Here is the lower shell of a hand-held remote, 38 x 152 mm at the seam, for two AAA cells that the user changes; 60,000 a year. Heights are from its underside, and x and y from its middle. The front shell meets it at 8, with walls 1.6 mm thick, and has three screw bosses that end at 5, at (±12, 68.5) and (0, -71.2), for 2.2 mm screws. A 34 mm wide board, from y = -16 to 63.5 and with a 16 mm wide tongue up to 70, has its underside at 9.8 and takes the push of the keys. The cells lie at x = ±5.5, with their axes at 7.2, in a space 26 mm wide from y = -66.6 to -18; their contacts clip over 1.2 mm walls up to 11.6. Two ribs in the front shell, hollowed to fit the cells, hold them from above and from the sides. A snap-on door of 27.2 x 49.8 x 1 mm closes it from below, and its hooks catch at 7.8. A lamp looks out of the upper end at the seam. It must survive being dropped.

ABS is tough enough for falls, and lets this shell carry the cells' contacts and door in one moulding; the front's ribs steady the cells themselves.

The floor is 2 mm thick. At the seam a lip 1.2 mm high enters the front shell with 0.1 mm of play, so the halves can't shift when dropped.

The battery bay is open below. Its side walls end at 7.8, where the door's hooks catch, and its end walls rise to 11.6. These are 1.2 mm thick at the floor, but their draft thins them to 1.03 mm at the top, so the contacts' clips must spring in to 1 mm to grip there. A rebate 1 mm deep takes the door flush, and a notch beside it lets a nail under the edge.

Eight ribs reach up to the board along both sides, so that a pressed key bends it little. Three posts meet the front's bosses at 5; wells from below sink the screw heads and leave 1.6 mm to clamp. Half of a 3.8 mm hole at the upper end frees the lamp. Wells, rebate and notch all lie along the mould's pull.

CAD program (build123d, mm):

```python
"""Remote back."""

import math
from build123d import *

WALL = 2
DRAFT = 1
SMALL_CLEAR = 2.4
SMALL_BOSS = 4.6
REMOTE_W = 38
REMOTE_L = 152
REMOTE_T, REMOTE_SEAM, REMOTE_WALL = 15, 8, 1.6
MAT_ROOM = 2.4
REMOTE_BOARD_T = 1.2
REMOTE_SCREWS = [(-12, 68.5), (12, 68.5), (0, -71.2)]
REMOTE_BOSS_Z = 5
CELL_BAY = (-66.6, -18)
CELL_BAY_HALF = 13
CELL_WALL = 1.2
LATCH_Z = 7.8
CONTACT_Z = 11.6
NAIL_HALF, NAIL_L, NAIL_Z = 5, 3.5, 1.75


def tan(angle):
    return math.tan(math.radians(angle))


def polygon(points):
    return Face(Wire.make_polygon(points))


def post(x, y, d, start, end, draft=DRAFT):
    """A boss or a cored hole along Z: d across at the level start, narrowing toward the level end."""
    way = Plane((x, y, start), z_dir=(0, 0, end - start))
    if not draft:
        return Solid.make_cylinder(d / 2, abs(end - start), way)
    return Solid.make_cone(d / 2, d / 2 - abs(end - start) * tan(draft), abs(end - start), way)


def drafted(outline, start, end, draft=DRAFT):
    """An outline on XY, extruded from the level start to the level end and narrowing on the way."""
    face = outline.face()
    solid = Solid.extrude_taper(face if face.normal_at().Z > 0 else -face, (0, 0, abs(end - start)), draft)
    return Pos(0, 0, start) * (solid if solid.center().Z * (end - start) > 0 else solid.mirror(Plane.XY))


def block(xs, ys, start, end, corner=0, draft=DRAFT):
    """A drafted rib, pad or pocket between two x and two y."""
    face = polygon([(xs[0], ys[0]), (xs[1], ys[0]), (xs[1], ys[1]), (xs[0], ys[1])])
    face = face.fillet_2d(corner, face.vertices()) if corner else face
    return drafted(face, start, end, draft) if draft else Solid.extrude(Pos(0, 0, start) * face, (0, 0, end - start))


def rib(a, b, width, start, end, draft=DRAFT / 2):
    """A drafted rib from the point a to the point b."""
    return Pos(*a) * Rot(0, 0, math.degrees(math.atan2(b[1] - a[1], b[0] - a[0]))) * block((0, math.dist(a, b)), (-width / 2, width / 2), start, end, draft=draft)


REMOTE_ROOF = REMOTE_T - REMOTE_WALL
MAT_Z = REMOTE_ROOF - MAT_ROOM
REMOTE_BOARD_Z = MAT_Z - REMOTE_BOARD_T


def remote_body(inside, start, end):
    x, y = REMOTE_W / 2 - inside, REMOTE_L / 2 - inside
    return block((-x, x), (-y, y), start, end, max(2 - inside, 0.5))


def lamp_hole():
    return Solid.make_cylinder(1.9, 6, Plane((0, REMOTE_L / 2 - 4, REMOTE_SEAM), z_dir=(0, 1, 0)))


def cell_bay(grow, start, end, corner=0, draft=0):
    return block((-CELL_BAY_HALF - grow, CELL_BAY_HALF + grow), (CELL_BAY[0] - grow, CELL_BAY[1] + grow), start, end, corner, draft)


def remote_screw_cores(grow=0):
    return [post(x, y, 4.7 + grow, 0, REMOTE_BOSS_Z - REMOTE_WALL + grow) for x, y in REMOTE_SCREWS]


with BuildPart() as shell:
    add(remote_body(0, REMOTE_SEAM, 0))
    fillet(shell.edges().group_by(Axis.Z)[0], 1.5)
    add(remote_body(REMOTE_WALL + 0.1, REMOTE_SEAM - 1, REMOTE_SEAM + 1.2))  # lip
    add(remote_body(REMOTE_WALL + 1.05, REMOTE_SEAM + 1.2, WALL), mode=Mode.SUBTRACT)
    add([post(x, y, 7.2, WALL, REMOTE_BOSS_Z) for x, y in REMOTE_SCREWS])
    add(cell_bay(CELL_WALL, WALL, LATCH_Z, draft=DRAFT / 2))
    for y in (CELL_BAY[0] - CELL_WALL, CELL_BAY[1]):  # the walls that carry the contacts
        add(block((1.5 - CELL_BAY_HALF, CELL_BAY_HALF - 1.5), (y, y + CELL_WALL), WALL, CONTACT_Z, draft=DRAFT / 2))
    add([rib((side * 12.5, y), (side * (REMOTE_W / 2 - 2.2), y), 1.2, WALL, REMOTE_BOARD_Z) for side in (1, -1) for y in (-12, 8, 28, 50)])
    add(block((-NAIL_HALF - 1, NAIL_HALF + 1), (CELL_BAY[1] + 0.5, CELL_BAY[1] + NAIL_L + 1), WALL, NAIL_Z + CELL_WALL))
    add([cell_bay(0.06, LATCH_Z + 0.01, 0, draft=DRAFT / 2), cell_bay(1, 0, 1)], mode=Mode.SUBTRACT)
    add(block((-NAIL_HALF, NAIL_HALF), (CELL_BAY[1] - 1, CELL_BAY[1] + NAIL_L), 0, NAIL_Z, 0.8), mode=Mode.SUBTRACT)  # lets a nail under the door's edge
    add(remote_screw_cores() + [post(x, y, SMALL_BOSS + 0.4, REMOTE_SEAM + 1.2, REMOTE_BOSS_Z) for x, y in REMOTE_SCREWS], mode=Mode.SUBTRACT)
    with Locations(*[(x, y, REMOTE_BOSS_Z) for x, y in REMOTE_SCREWS]):
        Hole(SMALL_CLEAR / 2)
    add([lamp_hole(), block((-1.9, 1.9), (REMOTE_L / 2 - 4, REMOTE_L / 2), REMOTE_SEAM, REMOTE_SEAM + 2, draft=0)], mode=Mode.SUBTRACT)

result = shell.part
```
